- Ties the back plate of a belt guard to the guard's rim in mid-span, to stop the plate drumming.
- Datum: the inner corner where rim and back plate meet, on the guard's straight upper run.
- Rim: 2 mm steel band, square to the plate, removed together with this part.
- Back plate: 3 mm steel, fixed to the machine. An M4 x 8 countersunk screw comes through it from behind, 17 mm from the rim, with its head 0.25 mm proud.
- Belts run past inside, at least 30 mm from the rim here.
- Nobody can reach inside to hold a nut once the guard is closed.
- Load: vibration only.
- Dry, some oil mist.
- Two per guard, hence 800 a year.

With no hand inside the closed guard, the thread has to be in the part itself. It is an angle of mild steel, laser cut, bent square and tapped M4. One leg is welded to the rim, and the other lies on the back plate.

The thread decides the thickness. At 4 mm the M4 thread has more than five turns; 3 mm would give about four. The screw's tip stands less than 1 mm out of the leg.

Both legs are 28 mm long and 30 mm wide, so the one on the plate ends at least 2 mm short of the belts. The hole is 17 mm from the rim, which leaves 9 mm of steel beyond its edge.

The inside of the bend has a 4 mm radius, equal to the thickness. The outside radius of 8 mm keeps the angle clear of the corner between rim and plate, so both legs can lie flat.

The model, in build123d:

```python
"""Guard cleat."""

from build123d import *

LUG_W, LUG_LEG, LUG_HOLE = 30, 28, 17
CLEAT_T = 4
CUT = Mode.SUBTRACT


def outline(points, plane=Plane.XY, radius=0):
    """A closed outline on a plane. A third number on a point rounds that corner, and radius rounds them all."""
    with BuildSketch(plane) as sketch:
        with BuildLine():
            Polyline(*(point[:2] for point in points), close=True)
        make_face()
        if radius:
            fillet(sketch.vertices(), radius)
        for x, y, r in (point for point in points if len(point) == 3):
            fillet(sketch.vertices().sort_by_distance((x, y, 0))[0], r)
    return sketch.sketch


def sink(places, profile):
    """Cuts a round hole of that half section at each place."""
    with BuildPart() as tool:
        revolve(outline([(0, profile[0][1]), *profile], Plane.XZ), Axis.Z)
    with Locations(*places):
        add(tool.part, mode=CUT)


def drill(places, d, depth, flat=False):
    sink(places, [(d / 2, 0), (d / 2, -depth), (0, -depth - (0 if flat else 0.3 * d))])


thickness = CLEAT_T
hole = 4

with BuildPart() as lug:
    with BuildSketch(Plane.XZ) as section:
        add(outline([(0, 0), (LUG_LEG, 0), (LUG_LEG, thickness), (thickness, thickness), (thickness, LUG_LEG), (0, LUG_LEG)]))
        fillet(section.vertices().sort_by_distance((thickness, thickness, 0))[0], thickness)
        fillet(section.vertices().sort_by_distance((0, 0, 0))[0], 2 * thickness)
    extrude(amount=LUG_W / 2, both=True)
    drill([Pos(LUG_HOLE, 0, thickness)], hole, thickness)

result = lug.part
```
